A road wheel of a small tracked robot trails on a swinging arm outside the side frame. Take the pivot as datum, with distances backward and upward. A steel hub with an 8.04 mm seat, 3 mm long, is pressed into the arm there. At rest the wheel's M4 axle stands at 30.8 and -16.6 mm, and it must be able to rise at least 9 mm. A fixed screw head, 5.5 mm across, at 13.5 and 5.5 mm is the only stop for both ends of travel. An extension spring pulls 8 N at rest from an anchor at 37.5 and 10.5 mm to an M3 screw in the arm, with 27.7 mm between the two screws. The wheel may carry 22 N, 25.5 mm outboard of the arm's middle. Both sides of the robot need one: 2,000 a year, for dry, dusty use.

With a single stop screw for both directions, the arm becomes a fork around it: a flat bell crank with one limb for the axle and an ear for the spring. It is laser cut from 3 mm 6061-T6, then reamed to 8 mm for the hub and tapped M3. Being flat, it fits either side.

The 7 mm ear rests on the screw head when the wheel is down. Its post stands 14.5 mm from the pivot, which puts the spring 10.8 mm off the pivot: 8 x 10.8 / 30.8 = 2.8 N at the wheel. The 10 mm axle limb meets the same head after 18 degrees, or 10.5 mm of rise.

The full overhung load mostly twists the axle limb: 22 x 25.5 / (0.27 x 10 x 3²) = 23 MPa of shear, far below the 160 MPa or so at which the alloy yields. A 14 mm boss leaves a 3 mm ring round the pressed hub.

CAD program (build123d, mm):

```python
"""Middle arm."""

import math
from build123d import *

ARM_T = 3
M4_HOLE = 4.3
HEAD = {3: (5.5, 3, 2.5), 4: (7, 4, 3)}  # ISO 4762: diameter, height, key
PITCH = 9.3
BARREL_R = 1.8
BAR_H = 3.3
CLEAT_H = 0.3
TREAD = BAR_H + CLEAT_H  # pin line above the floor
WHEEL_D = 35
RUN_R = WHEEL_D / 2 + BARREL_R  # from an axle to the pin line of a straight run
WRAP_R = math.hypot(RUN_R, PITCH / 2)  # pin circle round a smooth wheel
PIVOT = {"front": (-10.5, 39.5), "middle": (10.5, 39.5), "rear": (65, 49.5)}
ARM_L = {"front": 26, "middle": 35, "rear": 42}
ARM_W = {"front": 11, "middle": 10, "rear": 10}
ARM_BOSS_R, EAR_W, EAR_L = 7, 7, 14.5
STOP = {"front": (-24, 45), "middle": (24, 45), "rear": (80, 56.5)}
ANCHOR = {"front": (-48, 50), "middle": (48, 50), "rear": (50, 42)}  # the rear one, on its lobe of the frame
REAR_EAR_L = 20
ARM_BORE = 8
ARM_EDGE = 0.2


def polar(radius, angle, centre=(0, 0)):
    return centre[0] + radius * math.cos(math.radians(angle)), centre[1] + radius * math.sin(math.radians(angle))


def bearing_to(a, b):
    return math.degrees(math.atan2(b[1] - a[1], b[0] - a[0]))


def meeting(a, from_a, b, from_b):
    """The point at those distances from a and b, to the right of a-b."""
    span = math.dist(a, b)
    return polar(from_a, bearing_to(a, b) - math.degrees(math.acos((from_a**2 + span**2 - from_b**2) / (2 * from_a * span))), a)


def swing_to_stop(arm, width):
    """The angle at the pivot between the stop screw and a limb of that width which touches its head."""
    return math.degrees(math.asin((width + HEAD[3][0]) / 2 / math.dist(PIVOT[arm], STOP[arm])))


REACH = {"front": -1, "middle": 1, "rear": 1}  # the front arm leads, the others trail
AXLE_Z = {"front": TREAD + RUN_R, "middle": TREAD + RUN_R, "rear": TREAD + WRAP_R}
AXLE = {a: (x + REACH[a] * math.sqrt(ARM_L[a] ** 2 - (z - AXLE_Z[a]) ** 2), AXLE_Z[a]) for a, (x, z) in PIVOT.items()}
POST = {a: polar(EAR_L, bearing_to(PIVOT[a], STOP[a]) + REACH[a] * swing_to_stop(a, EAR_W), PIVOT[a]) for a in ("front", "middle")}
POST_SPAN = math.dist(POST["front"], ANCHOR["front"])  # the same on every arm
POST["rear"] = meeting(ANCHOR["rear"], POST_SPAN, PIVOT["rear"], REAR_EAR_L)


def from_pivot(arm, point):
    return point[0] - PIVOT[arm][0], point[1] - PIVOT[arm][1]


def mouths(part, d):
    """The two rims of the hole of that diameter on the z axis."""
    return [e for e in part.edges().filter_by(GeomType.CIRCLE) if abs(e.radius - d / 2) < 1e-6 and math.hypot(e.arc_center.X, e.arc_center.Y) < 1e-6]


arm = "middle"

axle, post = from_pivot(arm, AXLE[arm]), from_pivot(arm, POST[arm])
with BuildPart() as crank:
    with BuildSketch():
        Circle(ARM_BOSS_R)
        for end, width in ((axle, ARM_W[arm]), (post, EAR_W)):
            SlotCenterPoint((end[0] / 2, end[1] / 2), end, width)
    extrude(amount=ARM_T)
    Hole(ARM_BORE / 2)
    chamfer(mouths(crank, ARM_BORE), ARM_EDGE)
    with Locations(axle):
        Hole(M4_HOLE / 2)
    with Locations(post):
        Hole(3 / 2)  # M3

result = crank.part
```
